Needed: 300,000 a year of the second reduction gear in a steering servo, 4.2:1 in and 3.625:1 out, in one piece. Heights count from the underside of its wheel.

It is driven by a nylon pinion of 10 teeth, module 0.25, 25 degrees, and drives a glass-filled nylon wheel of 29 teeth, module 0.35, 28 degrees, which lies between 1.75 and 3.95 mm. Both turn about one axis, 6.5 mm away. The nylon pinion's teeth end at 1.55 mm.

Our gear runs on a fixed 1.0 mm steel pin with a 1.8 mm collar, top at 0.85 mm. A fixed hood, 6.2 mm across and concentric with the pin, rises to 0.55 mm, inside the space the wheel needs. The cover's boss is at 4.15 mm, and the side walls leave 11.2 mm across. Stalled, the gear carries 33 N mm. It is greased, in damp and dusty air.

The hood occupies the space where a flat wheel's web would be. I recess the wheel from below, 6.6 mm across and 0.7 mm deep, which clears the hood by 0.2 mm all round and 0.15 mm above. That leaves a 0.8 mm web and the full 1.5 mm face for the 42 teeth. The wheel is 10.84 mm across, inside the 11.2 mm allowed.

The pinion has 8 teeth for the 3.625:1. That is under the 10 that stay free of undercut at 28 degrees, so the teeth are shifted outward by 0.55 module. They bear 33/1.4 = 24 N, or roughly 47 MPa at the root, still to be tested. Acetal yields near 65 MPa and runs well against the plain nylon pinion. The glass in the driven wheel can abrade it, even greased, so the wear of the 8 teeth is still to be tested too.

It is injection moulded with a 1.03 mm bore. A deeper pocket in the middle lets the gear stand on the pin's collar with 0.05 mm of play, and the gate is sunk in a well under the rim.

The model, in build123d:

```python
"""Second gear."""

from collections import namedtuple
from math import acos, cos, degrees, pi, radians, sin, tan
from build123d import *

Pin = namedtuple("Pin", "d length seat collar_d collar")
Teeth = namedtuple("Teeth", "module count angle shift tip foot thinning")
EDGE = 0.2
LEAD_IN = 0.3
MESHES = ((0.2, 10, 46), (0.25, 10, 42), (0.35, 8, 29), (0.45, 9, 22))
X_OUTPUT, X_MIDDLE, X_MOTOR, X_OUTER = 7.0, -0.2, -5.8, -6.7
CENTRES = (X_MIDDLE - X_MOTOR, X_MIDDLE - X_OUTER, X_MIDDLE - X_OUTER, X_OUTPUT - X_MIDDLE)
FORMS = ((20, 0.2, 2.5, 9.44), (25, 0.3, 3.12, 10.84), (28, 0.55, 3.74, 10.6), (25, 0.27, 5.16, 10.94))
FEET = ((1.82, 8.76), (2.24, 9.96), (2.48, 9.36), (3.68, 9.32))  # diameters at which the flanks of pinion and wheel run into their full round roots
THINNING = ((0.015, 0.035), (0.015, 0.035), (0.01, 0.03), (0.01, 0.01))  # backlash off pinion and wheel, dry as moulded, with room for the nylon to swell
END_PLAY = 0.05
TIP_ROOM = 0.2
BORE_PLAY = 0.03
OUTER_PIN = Pin(d=1.0, length=7.0, seat=1.4, collar_d=1.8, collar=0.3)
Z_HOOD = 21.25
HOOD_D = 6.2
Z_SECOND, SECOND_WHEEL, SECOND_HEIGHT, SECOND_GATE = 20.7, 1.5, 4.05, 4.15
GEAR_WEB = 0.8
WELL_D, WELL_DEPTH = 1.0, 0.2  # a well round each gate keeps its stub under the face
SECOND_THRUST = Z_HOOD + OUTER_PIN.collar + END_PLAY - Z_SECOND
UP = (Align.CENTER, Align.CENTER, Align.MIN)


def polar(radius, angle):
    return radius * cos(radians(angle)), radius * sin(radians(angle))


def at_height(shapes, z):
    """Those edges that lie flat at z."""
    return shapes.filter_by(lambda edge: max(abs(edge.position_at(t).Z - z) for t in (0, 0.3, 1)) < 1e-4)


def involute(angle):
    return tan(angle) - angle


def pinion_of(mesh):
    (module, count, _), (angle, shift, tip_d, _) = MESHES[mesh], FORMS[mesh]
    return Teeth(module, count, radians(angle), shift, tip_d / 2, FEET[mesh][0] / 2, THINNING[mesh][0])


def wheel_of(mesh):
    pinion, count, tip_d = pinion_of(mesh), MESHES[mesh][2], FORMS[mesh][3]
    module, angle, both = pinion.module, pinion.angle, pinion.count + count
    working = acos(module * both / 2 * cos(angle) / CENTRES[mesh])
    shifts = (involute(working) - involute(angle)) * both / (2 * tan(angle))
    return pinion._replace(count=count, shift=shifts - pinion.shift, tip=tip_d / 2, foot=FEET[mesh][1] / 2, thinning=THINNING[mesh][1])


def spur(teeth):
    """Outline of an involute spur gear with round roots that are tangent to the flanks; a tooth points along +x."""
    module, count, angle, shift, tip, foot, thinning = teeth
    pitch = module * count / 2
    base = pitch * cos(angle)
    thickness = module * (pi / 2 + 2 * shift * tan(angle)) - thinning
    start, step = max(base, foot), 360 / count
    knots = (start, (2 * start + tip) / 3, tip) if count < 17 else (start, tip)  # a pinion's flank takes two arcs

    def flank(radius, side):
        return radius, side * degrees(thickness / (2 * pitch) + involute(angle) - involute(acos(min(base / radius, 1))))

    with BuildSketch() as outline:
        with BuildLine():
            for tooth in range(count):
                def spot(radius, turn):
                    return polar(radius, tooth * step + turn)
                for side in (-1, 1):
                    arcs = [ThreePointArc(*(spot(*flank(r, side)) for r in (low, (low + high) / 2, high))) for low, high in zip(knots, knots[1:])]
                    lowest = Line(spot(*flank(foot, side)), spot(*flank(start, side))) if start > foot else arcs[0]
                ThreePointArc(spot(*flank(tip, -1)), spot(tip, 0), spot(*flank(tip, 1)))
                TangentArc(lowest @ 0, spot(foot, step + flank(foot, -1)[1]), tangent=-(lowest % 0))
        make_face()
    return outline.sketch


def socket(diameter, depth, draft=0.0, flare=LEAD_IN / 2):
    """A hole along +z from z = 0, with a lead-in at its mouth."""
    with BuildPart() as tool:
        with BuildSketch(Plane.XZ):
            Polygon((0, 0), (diameter / 2 + flare, 0), (diameter / 2, LEAD_IN), (diameter / 2 - tan(radians(draft)) * depth, depth), (0, depth), align=None)
        revolve(axis=Axis.Z)
    return tool.part


def gate_well(radius):
    """The well in a gear's underside in which its pin gate breaks off. It lies on -x, so that the weld line runs through the unstressed middle of a tooth."""
    with BuildPart() as tool:
        with Locations((-radius, 0, 0)):
            Cone(WELL_D / 2, (WELL_D - WELL_DEPTH) / 2, WELL_DEPTH, align=UP)
    return tool.part


# Its wheel is recessed for the hood, and stands on the outer pin's collar
ceiling = SECOND_WHEEL - GEAR_WEB
with BuildPart() as gear:
    extrude(spur(wheel_of(1)), amount=SECOND_WHEEL)
    extrude(spur(pinion_of(2)), amount=SECOND_HEIGHT)
    add(socket(HOOD_D + 2 * TIP_ROOM, ceiling), mode=Mode.SUBTRACT)
    fillet(at_height(gear.edges(), ceiling), EDGE)
    Cylinder(OUTER_PIN.collar_d / 2 + TIP_ROOM, SECOND_THRUST, align=UP, mode=Mode.SUBTRACT)
    with Locations((0, 0, SECOND_THRUST)):
        add(socket(OUTER_PIN.d + BORE_PLAY, SECOND_HEIGHT), mode=Mode.SUBTRACT)
    add(gate_well(SECOND_GATE), mode=Mode.SUBTRACT)

result = gear.part
```
